Tomatoes of up to 35 mm fly from the picking head into a suction hose. This part connects the two, and must not mark a fruit on the way.

The head ends in a round socket, 42.4 mm bore and 22 deep, behind which its passage goes on at 38 mm. An M3 screw sits in the socket's wall, 11 mm from the mouth, and its tip reaches in to 19.5 mm from the axis. The hose is 45 mm outside with a smooth 38 mm bore. It ends 53 mm below the socket's mouth, and is never taken off this part.

Hose and part come off the head together for washing, with one screw. The moving hose tugs with up to 50 N in any direction. One per machine, ten machines a year.

The passage sets the shape. It stays at 38 mm from hose to head, so a fruit meets no step, and the edge at the head end is chamfered.

The socket leaves only 2 mm of wall round that bore: 42 mm outside for a length of 22. In aluminium this is plenty. A 50 N sideways tug at the far end, 73 mm away, gives 3,650 / 2,400 = 1.5 MPa there. The metal also stands repeated fitting and washing. The part is turned from tube and anodised.

A shoulder 45 mm across stops against the socket's mouth. One 3.4 mm cross hole takes the screw's tip, which holds the neck against pull and turning and ends short of the passage.

At the other end, a 50 mm cuff is bored to 45.4 mm, 20 deep. The hose is bonded in and butts on the step, so its bore runs on into the neck's.

The model, in CadQuery:

```python
"""Neck. The hose is bonded into its cuff; with one screw out, both come off the head for washing.

z runs up the passage toward the head; the socket's mouth lies at z = -149."""

import cadquery as cq

HOSE_D = 45
HOSE_BORE = 38
PASSAGE = HOSE_BORE
BARREL_LOW = -149
NECK_D, NECK_GRIP, NECK_END, CUFF_D, CUFF = 42, 22, -222, 50, 24
CLEAR = {2: 2.4, 2.5: 2.9, 3: 3.4, 4: 4.5, 5: 5.5, 6: 6.6, 8: 9, 10: 11}

NECK_HOLE = (
    cq.Workplane("XZ", origin=(0, NECK_D / 2, BARREL_LOW + NECK_GRIP / 2))
    .circle(CLEAR[3] / 2)
    .extrude(3)
)

cuff, top = NECK_END + CUFF, BARREL_LOW + NECK_GRIP
socket_r = (HOSE_D + 0.4) / 2

# Half section of (radius, z) points, with the chamfers drawn in
neck = (
    cq.Workplane("XZ")
    .polyline([
        (socket_r, NECK_END + 0.5),
        (socket_r + 0.5, NECK_END),
        (CUFF_D / 2 - 0.5, NECK_END),
        (CUFF_D / 2, NECK_END + 0.5),
        (CUFF_D / 2, cuff - 1),
        (CUFF_D / 2 - 1, cuff),
        ((NECK_D + 3) / 2, cuff),
        ((NECK_D + 3) / 2, BARREL_LOW),
        (NECK_D / 2, BARREL_LOW),
        (NECK_D / 2, top - 0.5),
        (NECK_D / 2 - 0.5, top),
        (PASSAGE / 2 + 0.5, top),
        (PASSAGE / 2, top - 0.5),
        (PASSAGE / 2, cuff - 4),
        (socket_r, cuff - 4),
    ])
    .close()
    .revolve(360, (0, 0, 0), (0, 1, 0))
    .cut(NECK_HOLE)
)

result = neck
```
